One corner of a magazine deck hangs from the cabinet's rear wall by this part. Take the wall's mounting face, the deck's centre line and the deck's underside as zero. The wall starts 278 out and has 7 mm holes 287 out, at heights 30 and 95. The deck's beam covers 174 to 210 out and ends 3 mm before the face; its M6 threads are 185 out, 19 and 50 before the face. Magazines cross the face up to 200 out, and a lift platform passes beyond it up to 210 out. The part also holds a 26 x 20 mm reflector, 102 high, that looks squarely across the deck from behind the platform's side. It returns a sensor's light beam, which crosses 3 mm past the face. Worst load is 175 N down at the beam. 200 a year.

The beam needs a shelf and the wall needs an upright, so one folded sheet gives both: 3 mm S235, laser-cut, bent and powder-coated. The upright stops at 210.5 out, which leaves the magazines' path open.

The load sits 102 mm inboard of the wall holes. Two flush M6 studs, 65 mm apart, take 175 × 102 / 65 = 275 N each sideways, beside their half of the load. If all of it bore on the far screw, the fold would see 175 × 50 / (87 × 3²/6) = 67 MPa on average. Its inner end takes more, and a yield of 235 leaves room for three times as much. Shelf holes of 7 mm give the M6 screws some play.

The reflector must look across the deck, so its seat stands at right angles to the upright. A 20 x 36 mm tab is therefore folded out of the upright's inner corner, above a relief slot. The bend's outer radius of 6 mm leaves 14 mm of its width flat, so the reflector overhangs the bend by 6 mm; 14 x 26 mm of adhesive is ample for its 3 g. The tab's face is 230 out, so a 5 mm reflector stays 15 mm clear of the platform.

The model, in CadQuery:

```python
"""Upper rear bracket."""

import cadquery as cq

DECK_HALF = 210
BEAM_H = 120
FLANGE_W = 36
CHAIN_IN = 25
CHAIN_Y = DECK_HALF - CHAIN_IN
END_X = -3
BRACKET_T, BRACKET_Y, BRACKET_REACH = 3, 298, 67
STUD_Y, STUD_Z, SHELF_SCREW_X = 287, (30, 95), (-47, -16)
UPPER_EYE_Z = 102  # the upper gap beam passes between the ends of the beams, at the magazine's base plate
REFLECTOR, REFLECTOR_Y = (26, 20, 5), 230  # it faces that beam from a tab of the upper rear bracket


def reflector_tab(bracket):
    """Folded out of the upright's inner corner, over a relief slot."""
    t, low = BRACKET_T, 2 * UPPER_EYE_Z - BEAM_H
    root = REFLECTOR_Y + 2.5 * t
    end = REFLECTOR[1] - t
    corner = cq.Workplane(origin=(-t, DECK_HALF, low)).box(t, root - DECK_HALF, BEAM_H - low, centered=False)
    tab = (
        cq.Workplane("XY", origin=(0, 0, low))
        .moveTo(-t, root)
        .lineTo(-t, REFLECTOR_Y + 2 * t)
        .tangentArcPoint((t, REFLECTOR_Y), relative=False)
        .lineTo(end, REFLECTOR_Y)
        .lineTo(end, REFLECTOR_Y + t)
        .lineTo(t, REFLECTOR_Y + t)
        .tangentArcPoint((0, REFLECTOR_Y + 2 * t), relative=False)
        .lineTo(0, root)
        .close()
        .extrude(BEAM_H - low)
        .faces(">X")
        .edges("|Y")
        .fillet(3)
    )
    slot = (
        cq.Workplane("YZ")
        .center(DECK_HALF, low - t / 2)
        .slot2D(2 * (root - DECK_HALF) + t, t)
        .extrude(-t)
    )
    return (
        bracket.cut(corner)
        .union(tab)
        .cut(slot)
        .edges(cq.selectors.NearestToPointSelector((-t / 2, DECK_HALF + 0.5, low - t)))
        .fillet(3)
    )


t, inner = BRACKET_T, DECK_HALF - FLANGE_W

# bent sheet, with an inside radius of one thickness
bracket = (
    cq.Workplane("XZ", origin=(0, BRACKET_Y, 0))
    .moveTo(-BRACKET_REACH, -t)
    .lineTo(-2 * t, -t)
    .tangentArcPoint((0, t), relative=False)
    .lineTo(0, BEAM_H)
    .lineTo(-t, BEAM_H)
    .lineTo(-t, t)
    .tangentArcPoint((-2 * t, 0), relative=False)
    .lineTo(-BRACKET_REACH, 0)
    .close()
    .extrude(BRACKET_Y - inner)
)
bracket = bracket.cut(
    cq.Workplane(origin=(-8, inner, -t)).box(8, DECK_HALF + 0.5 - inner, BEAM_H + t, centered=False)
)
bracket = bracket.cut(
    cq.Workplane("XY", origin=(0, 0, -t))
    .polyline([(-BRACKET_REACH, 238), (-18, BRACKET_Y), (-BRACKET_REACH, BRACKET_Y)])
    .close()
    .extrude(t)
)
bracket = bracket.faces(">Z").edges("|X").fillet(3)

stud_holes = cq.Workplane("YZ").pushPoints([(STUD_Y, z) for z in STUD_Z]).circle(6 / 2).extrude(-t)
shelf_holes = (
    cq.Workplane("XY").pushPoints([(END_X + x, CHAIN_Y) for x in SHELF_SCREW_X]).circle(7 / 2).extrude(-t)
)
bracket = bracket.cut(stud_holes).cut(shelf_holes)

result = reflector_tab(bracket)
```
